The fixed plate of a motor's holding brake backs the friction disc. Springs push the disc against it with 552 N, and it takes half the brake's torque, up to 7 N m.

Call the disc's front face zero. The disc's lining runs from 60 to 86 mm diameter, and a square hub, 40 mm across its corners, turns in the middle. The plate is held against three sleeves of 8 mm on a 96 mm circle at 0°, 120° and 240°, by M4 screws with 4 mm high heads on the far side. The motor's potted winding begins 9 mm in front of zero. A 4 mm sleeving with the coil's leads must pass on the same circle at 102°. The housing is 112 mm wide inside. We build 10,000 brakes a year.

Between the disc and the winding there are 9 mm, and the screw heads take 4. A plate of 2.8 mm leaves 2.2 mm free in front of the heads.

It is a ring of mild steel, pierced and blanked in two stations. Both faces are ground, because the disc's lining needs a flat partner.

The outside is 108 mm, which gives each sleeve a full seat and clears the housing by 2 mm. The bore is 58 mm: it backs the whole lining with 1 mm to spare and leaves 9 mm round the hub's corners.

Four equal holes of 4.5 mm lie on the 96 mm circle. Three take the screws. The fourth lets the 4 mm sleeving through, so one punch size serves all. The 7 N m puts 7 / 0.048 / 3 = 49 N on each screwed joint.

The part in build123d (millimetres):

```python
"""Brake plate. z = 0 is its face under the screw heads; the disc's front face lies at z = 2.8."""

import math
from build123d import *

CLEAR = {2: 2.4, 3: 3.4, 4: 4.5, 6: 6.6}
BRAKE_D = 108
BRAKE_PCD = 96
PLATE_T = 2.8
PLATE_ID = 58
EXIT_ANGLE = 102


def polar(radius, degrees):
    return radius * math.cos(math.radians(degrees)), radius * math.sin(math.radians(degrees))


def circle_of(pcd, count, start=0):
    return [polar(pcd / 2, start + k * 360 / count) for k in range(count)]


SLEEVE_PLACES = circle_of(BRAKE_PCD, 3)
EXIT_PLACE = polar(BRAKE_PCD / 2, EXIT_ANGLE)


def ring(outside, inside, height):
    with BuildPart() as part:
        with BuildSketch():
            Circle(outside / 2)
            Circle(inside / 2, mode=Mode.SUBTRACT)
        extrude(amount=height)
    return part.part


with BuildPart() as plate:
    add(ring(BRAKE_D, PLATE_ID, PLATE_T))
    with Locations(*SLEEVE_PLACES, EXIT_PLACE):
        Hole(CLEAR[4] / 2)

result = plate.part
```
